This block joins two steel laboratory rods, crossed or as a T. The datum is the point on its main axis Z midway between the rods.

- Rods: 10 to 13 mm, entering sideways from the ends. Lower axis along Y at Z −10, upper along X at Z +10.
- Clamp screws: stainless, M6 × 1, run dry. Lower on +X at Z −9.8, upper on −Y at Z +9.8. Head 10.4 mm across, shank 12.5 mm, flat tip 4.4 mm.
- On a 10 mm rod the head's underside comes to 15.3 mm from Z; stay inside that.
- T joint: a stem of up to 13 mm enters along Z from either end, up to the crossbar.
- A rod must stay trapped with its screw backed off 0.5 mm.
- Load: 1,250 N from each screw, both at once, for years.
- Wiped with water, detergent and 70% ethanol.
- At most 25 g; 1,500 a year.

Years of clamp load and a 25 g limit point to 6061-T6, which resists stress corrosion; the body comes to about 17 g. At 1,500 a year a die won't pay, so it is cut from 25 mm round bar.

A length of 30 mm brings the end faces level with the screw heads. Each slot is 13.4 mm wide and 12 mm deep, leaving a 6 mm web. Opposite the screw, a 136° vee takes every rod from 10 to 13 mm on two lines. A lip over the vee, undercut 0.8 mm, just traps a rod whose screw is 0.5 mm back. The slot's section runs straight through, so an 8 mm cutter mills it, undercut included.

The screw side is a flat wall 5.5 mm thick. After the countersink it holds five full turns of thread.

A 13.1 mm bore right through takes the stem from either end. Stress where it meets the slot floors needs testing.

The model, in FreeCAD:

```python
"""Body. Z = 0 is its lower end face, 15 mm below the brief's datum."""

from math import cos, radians, sin, tan

import FreeCAD as App
import Part
from FreeCAD import Vector

BODY_D, BODY_L, RIM_R = 25, 30, 0.5
BORE_D = 13.1  # a sliding fit for the largest stem rod of a T joint; it notches both lips
FLOOR_R = 7  # the slot's floor, and its flat wall from the body's axis
LIP, LIP_R = 6.4, 1  # from the body's axis: the mouth passes a 13 mm stand rod
SEAT_H = 5  # a clamped rod's axis, from the end face
SEAT_R, FLANK = 4.5, 22  # a vee with a round root: rods of 10 to 13 bear on both flanks, clear of the lip
SCREW_H = 5.2  # a screw's axis, from the end face
SINK_D = 7  # countersink that starts the screw on the round wall
THREAD_D = 6
COS, SIN = cos(radians(FLANK)), sin(radians(FLANK))
SEAT_X = -(FLOOR_R - SEAT_R) / COS - SEAT_R * COS
LIP_H = SEAT_H - (FLOOR_R - LIP * COS) / SIN - LIP_R * tan(radians(FLANK / 2))
LIP_END = Vector(-LIP, 0, LIP_H)
LIP_MID = Vector(-LIP - LIP_R * (1 - cos(radians(FLANK / 2))), 0, LIP_H + LIP_R * sin(radians(FLANK / 2)))
FLANK_START = Vector(-LIP - LIP_R * (1 - COS), 0, LIP_H + LIP_R * SIN)
SEAT_START = Vector(SEAT_X, 0, SEAT_H - SEAT_R * SIN)
SEAT_MID = Vector(SEAT_X - SEAT_R * (1 - COS), 0, SEAT_H)
SEAT_END = Vector(SEAT_X, 0, SEAT_H + SEAT_R * SIN)
FLOOR_START = Vector(-FLOOR_R * COS, 0, SEAT_H + FLOOR_R * SIN)
FLOOR_MID = Vector(0, 0, SEAT_H + FLOOR_R)
FLOOR_END = Vector(FLOOR_R, 0, SEAT_H)
LOWER_END = App.Placement()
UPPER_END = App.Placement(Vector(0, 0, BODY_L), App.Rotation(Vector(1, -1, 0), 180))

body = Part.makeCylinder(BODY_D / 2, BODY_L)
body = body.makeFillet(RIM_R, [e for e in body.Edges if isinstance(e.Curve, Part.Circle)])
body = body.cut(Part.makeCylinder(BORE_D / 2, BODY_L))

# rod slot
profile = Part.Wire(
    Part.makePolygon([FLOOR_END, Vector(FLOOR_R, 0, 0), Vector(-LIP, 0, 0), LIP_END]).Edges
    + [
        Part.Arc(LIP_END, LIP_MID, FLANK_START).toShape(),
        Part.LineSegment(FLANK_START, SEAT_START).toShape(),
        Part.Arc(SEAT_START, SEAT_MID, SEAT_END).toShape(),
        Part.LineSegment(SEAT_END, FLOOR_START).toShape(),
        Part.Arc(FLOOR_START, FLOOR_MID, FLOOR_END).toShape(),
    ]
)
slot = Part.Face(profile).extrude(Vector(0, 2 * BODY_D, 0))
slot.translate(Vector(0, -BODY_D, 0))

# tapped hole
thread = Part.makeCylinder(THREAD_D / 2, BODY_D, Vector(0, 0, SCREW_H), Vector(1, 0, 0))
# 90 degree countersink, carried on 1 mm outside the body
sink_r = SINK_D / 2 + 1
sink = Part.makeCone(0, sink_r, sink_r, Vector(BODY_D / 2 - SINK_D / 2, 0, SCREW_H), Vector(1, 0, 0))

for end in (LOWER_END, UPPER_END):
    for tool in (slot, thread, sink):
        body = body.cut(tool.transformed(end.toMatrix()))

result = body.removeSplitter()
Part.show(result)
```
